We need the hollow output shaft of a pneumatic swivel head, 300 a year. x runs along its axis from the housing's front face.
- Two opposed racks, module 0.8, 20°, pitch lines 9.6 mm from the axis, centred at x 17.5, each pushing 304 N, and one about 500 N on average in braking, when both push the same way.
- Bearings: 25 × 37 × 7 from x −2.5, tight on the shaft; 17 × 26 × 5 ending at x 35.5, sliding, held by a 0.5 mm shim and a circlip.
- Swivel body: seat at x −5.5, 28.5 mm pilot bore, M5 screws at y ±9, 3 mm dowel at z 9.3.
- Four air lines at 8 bar, from y ±3.3, z ±4.4 in that seat to ring grooves at x 45, 51, 57 and 63, between O-rings 16.5 × 1.5 in a 17.1 mm bore.
- A 5.2 mm cable through the middle; an M10 × 1 holder screws in at x 76.5.

It slides in from the front by hand. Thrust is 800 N, tilt 12.8 N m.

Teeth, bearing journals and four air lines share one shaft, so I step it down from front to back, and bearings, shim and circlip all go on from the back. The pitch lines call for 24 teeth. They are 10 mm wide where they carry, with a chamfer at the end that enters the racks.

The front journal is 25.01 mm for a tight ring. The rear one is 16.99 mm, so the shaft can be drawn out by hand. A flange ahead of the front bearing takes the thrust.

The cable bore is 5.6 mm. The air lines lie on a 5.5 mm radius and step from 2.6 to 2.4 mm before the circlip groove, which keeps 1.4 mm of wall both there and toward the cable. Each is drilled from the flange and ends at its own groove, so none needs an end plug.

16MnCr5 is turned, drilled, hobbed, case-hardened and ground. The ends stay soft for their threads.

CAD program (CadQuery, mm):

```python
"""Pinion."""

import math
import cadquery as cq

PX = (1, 0, 0)
NX = (-1, 0, 0)
BOTH = (1, -1)
DOWEL_PRESS = 0.01  # dowels are captive in blind holes
PITCHES = {3: 0.5, 4: 0.7, 5: 0.8, 6: 1, 8: 1, 10: 1}  # M8 and M10 are fine threads
HOUSING_T = 35.5
BORE_X = 17.5
MODULE, TEETH, PRESSURE_ANGLE, BACKLASH = 0.8, 24, 20, 0.06
PITCH_R = MODULE * TEETH / 2
TOOTH_PITCH = math.pi * MODULE
FRONT_BEARING = (25, 37, 7, 28.8, 3.5)  # 6805: bore, outside, width, inner ring's outside, ball
REAR_BEARING = (17, 26, 5, 19.9, 2.8)  # 6803
BEARING_PRESS = 0.01  # one ring of each bearing is tight: the front journal is k5, the rear seat M7
BEARING_SLIP = 0.01  # the other ring slides: the front seat is H7, the rear journal g6
FRONT_BEARING_X = -2.5
FLANGE_X, FLANGE_D, PILOT_PLAY = -5.5, 28.5, 0.02
JOURNAL_END, JOURNAL_BEVEL = 4, 0.6
TEETH_W, TEETH_LEAD = 10, 1  # centred on the pistons' axes; the end that enters the racks is chamfered
TEETH_FROM, TEETH_TO = BORE_X - TEETH_W / 2, BORE_X + (TEETH_W + TEETH_LEAD) / 2
SHIM_T = 0.5
CIRCLIP_X, CIRCLIP_GROOVE_D, CIRCLIP_GROOVE_W = HOUSING_T + SHIM_T, 16.2, 1.1  # DIN 471
SEAT_END, TAIL_D, TAIL_END = 38.4, 16.8, 76.5
CABLE_BORE = 5.6
HUB_SCREW_Y, HUB_DOWEL_Z = 9, 9.3
FEED_Y, FEED_Z, FEED_RADIAL_D = 3.3, 4.4, 2  # gripper air along the pinion
FEED_DS, FEED_STEP_X = (2.6, 2.4), 30.6  # each passage steps down before the circlip groove and ends at its own air groove
FEED_SIDES = ((-1, -1), (1, -1), (1, 1), (-1, 1))  # passages 1 to 4
GROOVE_X, GROOVE_PITCH = 45, 6  # first of the four air grooves
SPIGOT_THREAD = 10
SPIGOT_L = 7


def cut_holes(body, at, into, d, depth, thread=0, thread_depth=0, lead=0.25, point=140):
    """Cuts a pattern of like holes. Depths are measured from the face, to the end of the full diameter."""
    mouth = (thread or d) / 2
    outline = [(0, 0), (mouth + lead, 0)]
    if lead:  # chamfer at the mouth
        outline.append((mouth, lead))
    if thread:
        outline += [(mouth, thread_depth), (d / 2, thread_depth)]
    outline += [(d / 2, depth), (0, depth + d / 2 / math.tan(math.radians(point / 2)))]
    tool = cq.Workplane("XZ").polyline(outline).close().revolve(360, (0, 0, 0), (0, 1, 0)).val()
    for p in at:
        body = body.cut(cq.Workplane(obj=tool.moved(cq.Plane(origin=p, normal=into).location)))
    return body


def tapped(body, at, into, size, thread_depth, depth):
    return cut_holes(body, at, into, round(size - PITCHES[size], 2), depth, size, thread_depth)


def drilled(body, at, into, d, depth, lead=0):
    """A plain air passage, drilled in a jig."""
    return cut_holes(body, at, into, d, depth, lead=lead, point=118)


def turned(outline):
    """A solid of revolution about the X axis from (x, radius) points."""
    return cq.Workplane("XY").polyline(outline).close().revolve(360, (0, 0, 0), (1, 0, 0))


AIR_GROOVES = [GROOVE_X + k * GROOVE_PITCH for k in range(4)]


def feeds(x):
    return [(x, a * FEED_Y, b * FEED_Z) for a, b in FEED_SIDES]


def gear_outline(plane):
    """Involute teeth, one of them on the workplane's first axis."""
    base, tip, root = PITCH_R * math.cos(math.radians(PRESSURE_ANGLE)), PITCH_R + MODULE, PITCH_R - 1.25 * MODULE
    involute = lambda r: math.tan(math.acos(base / r)) - math.acos(base / r)
    half = lambda r: (TOOTH_PITCH / 2 - BACKLASH) / 2 / PITCH_R + involute(PITCH_R) - involute(max(r, base))
    at = lambda r, a: (r * math.cos(a), r * math.sin(a))
    radii, step = [base + (tip - base) * (k / 4) ** 1.5 for k in range(5)], 2 * math.pi / TEETH
    gear = plane.moveTo(*at(root, -half(root)))
    for a in (k * step for k in range(TEETH)):
        gear = (
            gear.lineTo(*at(base, a - half(base)))
            .spline([at(r, a - half(r)) for r in radii[1:]], includeCurrent=True)
            .threePointArc(at(tip, a), at(tip, a + half(tip)))
            .spline([at(r, a + half(r)) for r in radii[-2::-1]], includeCurrent=True)
            .lineTo(*at(root, a + half(root)))
            .threePointArc(at(root, a + step / 2), at(root, a + step - half(root)))
        )
    return gear.close()


JOURNAL_D, SHAFT_D = FRONT_BEARING[0] + BEARING_PRESS, REAR_BEARING[0] - BEARING_SLIP
SHAFT_R = SHAFT_D / 2
FEED_R = math.hypot(FEED_Y, FEED_Z)
TAIL_BEVEL = (0.4, 1.2)  # lead-in for the O-rings

pilot, journal, tail, groove = (FLANGE_D - PILOT_PLAY) / 2, JOURNAL_D / 2, TAIL_D / 2, CIRCLIP_GROOVE_D / 2
pinion = turned([
    (FLANGE_X, CABLE_BORE / 2),
    (FLANGE_X, pilot - 0.4),
    (FLANGE_X + 0.4, pilot),
    (FRONT_BEARING_X, pilot),
    (FRONT_BEARING_X, journal),
    (JOURNAL_END - JOURNAL_BEVEL, journal),
    (JOURNAL_END, journal - JOURNAL_BEVEL),
    (JOURNAL_END, SHAFT_R),
    (CIRCLIP_X, SHAFT_R),
    (CIRCLIP_X, groove),
    (CIRCLIP_X + CIRCLIP_GROOVE_W, groove),
    (CIRCLIP_X + CIRCLIP_GROOVE_W, SHAFT_R),
    (SEAT_END, SHAFT_R),
    (SEAT_END + 0.3, tail),
    (TAIL_END - TAIL_BEVEL[1], tail),
    (TAIL_END, tail - TAIL_BEVEL[0]),
    (TAIL_END, CABLE_BORE / 2),
])
teeth = (
    gear_outline(cq.Workplane("YZ", origin=(TEETH_FROM, 0, 0)))
    .moveTo(0, 0)
    .circle(CABLE_BORE / 2)
    .extrude(TEETH_TO - TEETH_FROM)
)
pinion = pinion.union(teeth)
tip = PITCH_R + MODULE
pinion = pinion.cut(turned([(TEETH_TO - 2 * TEETH_LEAD, tip + TEETH_LEAD), (TEETH_TO, tip + TEETH_LEAD), (TEETH_TO, tip - TEETH_LEAD)]))  # lead-in of the teeth

# holding ring's thread
pinion = tapped(pinion, [(TAIL_END, 0, 0)], NX, SPIGOT_THREAD, SPIGOT_L + 1, SPIGOT_L + 2.6)
# hub threads and dowel
pinion = tapped(pinion, [(FLANGE_X, s * HUB_SCREW_Y, 0) for s in BOTH], PX, 5, 6.3, 7.6)
pinion = cut_holes(pinion, [(FLANGE_X, 0, HUB_DOWEL_Z)], PX, 3 - DOWEL_PRESS, 5)
# air: first step, second step, and from the groove
pinion = drilled(pinion, feeds(FLANGE_X), PX, FEED_DS[0], FEED_STEP_X - FLANGE_X)
for x, p in zip(AIR_GROOVES, feeds(FEED_STEP_X)):
    pinion = drilled(pinion, [p], PX, FEED_DS[1], x + FEED_RADIAL_D / 2 - FEED_STEP_X)
for x, (_, y, z) in zip(AIR_GROOVES, feeds(0)):
    mouth = (x, y * TAIL_D / 2 / FEED_R, z * TAIL_D / 2 / FEED_R)
    pinion = drilled(pinion, [mouth], (0, -y / FEED_R, -z / FEED_R), FEED_RADIAL_D, TAIL_D / 2 - FEED_R, lead=0.3)

result = pinion
```
